- One of two plates that clamp an upright gear motor, 18.8 mm thick, and hold it in a robot's body. The motor swings an axe; a blow returns 0.22 N m about the axis, shared by both plates.
- Datum: axe axis, x to the rear, y up, mm.
- Motor: M3 holes at (±8.75, -20.5), 4 mm peg at (0, -11).
- On the shaft a 10.5 mm collar turns, starting 1.5 mm from the motor's side. A 14 mm disc follows, 4 mm from that side.
- Bottom plate: top at y = -41.3, opening 13.2 long centred on x = 0. An M3 screw rises 9.5 above that face at x = 16.5.
- Deck: y = -11.3 to -8.8, its edge at x = 11.5, entered from the front.
- A crossbar closes the front at x = -15.5, below y = -11.5.
- Two leads need holding near (9, -29.3).
- 10,000 a year.

A blow tries to tip the motor over, so the plate needs a wide stance. It stands on a toe at x = -11 and a heel at x = 22.5. A 13 mm tab places it in the bottom plate. On a forward blow that tab and the deck's edge, 32.5 mm higher, take the 0.22 N m as a couple of only 6.8 N for the pair. The screw holds the heel down through a nut pressed into a T-slot, since plywood splits if screwed in its edge.

Higher up, a slot 4 mm deep in the rear ear slides over the deck's edge. The front reaches x = -15.4, so the crossbar shuts the plate in with 0.1 mm to spare.

It is laser-cut from 2.5 mm plywood, with the face grain upright. The shaft hole is 12.2 mm, which leaves the collar 0.85 mm all round, and the crown of 8.6 mm radius keeps 2.5 mm of wood above it. Both cheeks have the peg hole and the tie slots, so they are one piece.

CAD program (CadQuery, mm):

```python
"""Axe cheek. Origin on the axe's axis, x to the rear. It stands on toe and heel, and is screwed down at the heel. The shaft hole and the crown stand above the deck."""

import math
import cadquery as cq

PLY = 2.5  # basswood model plywood, 2.4 to 2.6
THICK_PLY = 4  # each ring under the bottom plate; the heel's screw passes through them
PLAY = 0.2  # no joint grips on the sheet's thickness
SLOT = PLY + PLAY
GRIP = 0.08  # a pressed tab is so much longer than its slot
LEAD_IN = 0.5  # chamfer on tabs and at the mouths of slots
BOLT_HOLE_D = 3.2  # for M3
NUT = (5.5, 2.4)  # ISO 4032 M3: across flats, high
NUT_SEAT = 4  # wood under the nut in a T-slot
TIE = (2.5, 1)  # strap of a 2.5 x 100 cable tie
TIE_WEB = 3  # between its two slots
MOUNT_AT = 20.5
MOUNT_PITCH = 17.5
PEG_AT = 11
PEG_HOLE_D = 4.5
TYRE_D = 65
AXLE_Z = TYRE_D / 2
PLATE_GAP = 30
BOTTOM_TOP = AXLE_Z - PLATE_GAP / 2
BOTTOM_Z = BOTTOM_TOP - PLY
DECK_Z = AXLE_Z + PLATE_GAP / 2
PIVOT_Y = -50
PIVOT_Z = 58.8
COLLAR_HOLE_D = 12.2
CHEEK_CROWN_R = 8.6
CHEEK_LOBE_Z = 54
CHEEK_FRONT = -65.4  # the upper crossbar shuts the cheeks in
CHEEK_REAR = -34.5
CHEEK_FOOT = (-61, -27.5)  # toe and heel
CHEEK_HEEL_Z = 30
CHEEK_TAB = 13
CHEEK_SCREW_Y = -33.5
CHEEK_TIE = (-41, 29.5)  # y and z of the tie on the axe motor's leads
NOTCH_REAR = -38.5
BELLY_RINGS = 2
BELLY_SEAT = BOTTOM_Z - BELLY_RINGS * THICK_PLY  # the head of the heel's screw bears here, under the rings
BELLY_SCREW_L = 20


def tab(length, height):
    """A tab that stands on the origin along +y, oversize, with a lead-in at its end."""
    half = (length + GRIP) / 2
    points = [(-half, 0), (half, 0), (half, height - LEAD_IN), (half - LEAD_IN, height), (LEAD_IN - half, height), (-half, height - LEAD_IN)]
    return cq.Workplane("XY").polyline(points).close().extrude(PLY)


def jaw(depth, width):
    """A slot that runs in from an edge at the origin along +x, with a lead-in at its mouth."""
    half = width / 2
    points = [(0, -half - LEAD_IN), (LEAD_IN, -half), (depth, -half), (depth, half), (LEAD_IN, half), (0, half + LEAD_IN)]
    return cq.Workplane("XY").polyline(points).close().extrude(PLY)


def t_slot(reach):
    """For an M3 screw that enters an edge at the origin and reaches so far along +y; its nut is pressed in from the side."""
    return (
        cq.Workplane("XY")
        .rect(BOLT_HOLE_D, reach + 0.5, centered=(True, False))
        .extrude(PLY)
        .moveTo(0, NUT_SEAT)
        .rect(NUT[0] - GRIP, NUT[1] + PLAY, centered=(True, False))
        .extrude(PLY)
    )


def tie_slots():
    """Two slots for a cable tie, one above the other."""
    length, width = (size + 1 for size in TIE)
    pitch = TIE_WEB + width
    return cq.Workplane("XY").pushPoints([(0, -pitch / 2), (0, pitch / 2)]).rect(length, width).extrude(PLY)


def motor_holes():
    """Holes for a TT gearbox's two M3 screws and its peg: shaft at the origin, can toward -x."""
    return (
        cq.Workplane("XY")
        .pushPoints([(-MOUNT_AT, -MOUNT_PITCH / 2), (-MOUNT_AT, MOUNT_PITCH / 2)])
        .circle(BOLT_HOLE_D / 2)
        .pushPoints([(-PEG_AT, 0)])
        .circle(PEG_HOLE_D / 2)
        .extrude(PLY)
    )


front, rear, toe, heel, screw_y, tie_y = (y - PIVOT_Y for y in (CHEEK_FRONT, CHEEK_REAR, *CHEEK_FOOT, CHEEK_SCREW_Y, CHEEK_TIE[0]))
lobe, deck, step, foot, tie_z = (z - PIVOT_Z for z in (CHEEK_LOBE_Z, DECK_Z, CHEEK_HEEL_Z, BOTTOM_TOP, CHEEK_TIE[1]))
slope = CHEEK_CROWN_R / math.sqrt(2)
brow, ear = (-math.sqrt(CHEEK_CROWN_R**2 - lobe**2), lobe), (rear, 2 * slope - rear)

outline = (
    cq.Workplane("XY")
    .polyline([brow, (front, lobe), (front, deck - PLY), (toe, foot), (heel, foot), (heel, step), (rear, step), ear, (slope, slope)])
    .threePointArc((0, CHEEK_CROWN_R), brow)
    .close()
    .extrude(PLY)
)
corners = [
    outline.edges(cq.selectors.NearestToPointSelector((x, y, PLY / 2))).val()
    for x, y in (brow, (front, lobe), ear)
]
cheek = (
    outline.newObject(corners)
    .fillet(3)
    .union(tab(CHEEK_TAB, PLY).rotate((0, 0, 0), (0, 0, 1), 180).translate((0, foot, 0)))
    .cut(t_slot(BELLY_SEAT + BELLY_SCREW_L - BOTTOM_TOP).translate((screw_y, foot, 0)))
    .cut(jaw(CHEEK_REAR - NOTCH_REAR, SLOT).rotate((0, 0, 0), (0, 0, 1), 180).translate((rear, deck + PLY / 2, 0)))
    .cut(cq.Workplane("XY").circle(COLLAR_HOLE_D / 2).extrude(PLY))
    .cut(motor_holes().rotate((0, 0, 0), (0, 0, 1), 90))
    .cut(tie_slots().translate((tie_y, tie_z, 0)))
)

result = cheek
```
